When the wearer lifts the leg, the foot hangs from the ankle's ball. This part keeps the ball in its socket from above. Heights are from the ball's centre.

- The ball is 26.98 mm, polished, with an 18 mm stem that tilts up to 18°.
- The lower cup ends at z -3.5. This part must follow about 0.7 mm of wear in it.
- A fixed metal cover lies above z 1, with a 30 mm bore whose rim ends at z 5.
- A soft O-ring, 30 mm inside with a 3 mm cord, lies under the cover. Squeezed to 2.2 mm it pushes down with about 170 N.
- The pocket below the cover is 37 mm wide.
- The hanging foot weighs under 1 kg.
- Grit and water should be kept off the seat.
- 20 a year.

To hold the ball, the ring has to close above the equator. Its 27 mm spherical seat runs up to z 5, where the opening is about 25.1 mm, nearly 1 mm a side less than the ball. Below the equator the bore is straight, so the ring slips on from above.

The neck is 29.8 mm across in the cover's 30 mm bore. It slides down as things wear, yet the metal stops the ball from spreading it. A shoulder 36.8 mm across at z -1.2 gives the O-ring its 2.2 mm of room. The underside ends at z -2.8, which leaves the 0.7 mm to follow wear.

The upper edge wipes the ball as it moves. Acetal slides on the polished ball with little grease and takes up hardly any water. Seat, neck and shoulder are turned in one chucking, so they share one axis.

The part in build123d (millimetres):

```python
"""Lip ring. The upper half of the socket: sprung down on the ball, it takes up play and wear, and its lip wipes off the dirt."""

from build123d import *

lead_in = 0.5
frame_top = 1
seat_d = 27
flange_t = 2
ring_h = 2
flange_bore, lip_play = 30, 0.2
lip_d = 36.8
lip_under = -2.8
o_ring_room = 2.2
UP, DOWN = (Align.CENTER, Align.CENTER, Align.MIN), (Align.CENTER, Align.CENTER, Align.MAX)


def circles(part, diameter):
    """The round edges of that diameter."""
    return part.edges().filter_by(GeomType.CIRCLE).filter_by(lambda edge: abs(2 * edge.radius - diameter) < 1e-3)


ring_top = frame_top + flange_t + ring_h
lip_shoulder = frame_top - o_ring_room

with BuildPart() as ring:
    with Locations((0, 0, lip_under)):
        Cylinder(lip_d / 2, lip_shoulder - lip_under, align=UP)
        Cylinder((flange_bore - lip_play) / 2, ring_top - lip_under, align=UP)
    chamfer(circles(ring, lip_d).sort_by(Axis.Z)[0], lead_in)
    Sphere(seat_d / 2, mode=Mode.SUBTRACT)
    Cylinder(seat_d / 2, -lip_under, align=DOWN, mode=Mode.SUBTRACT)

result = ring.part
```
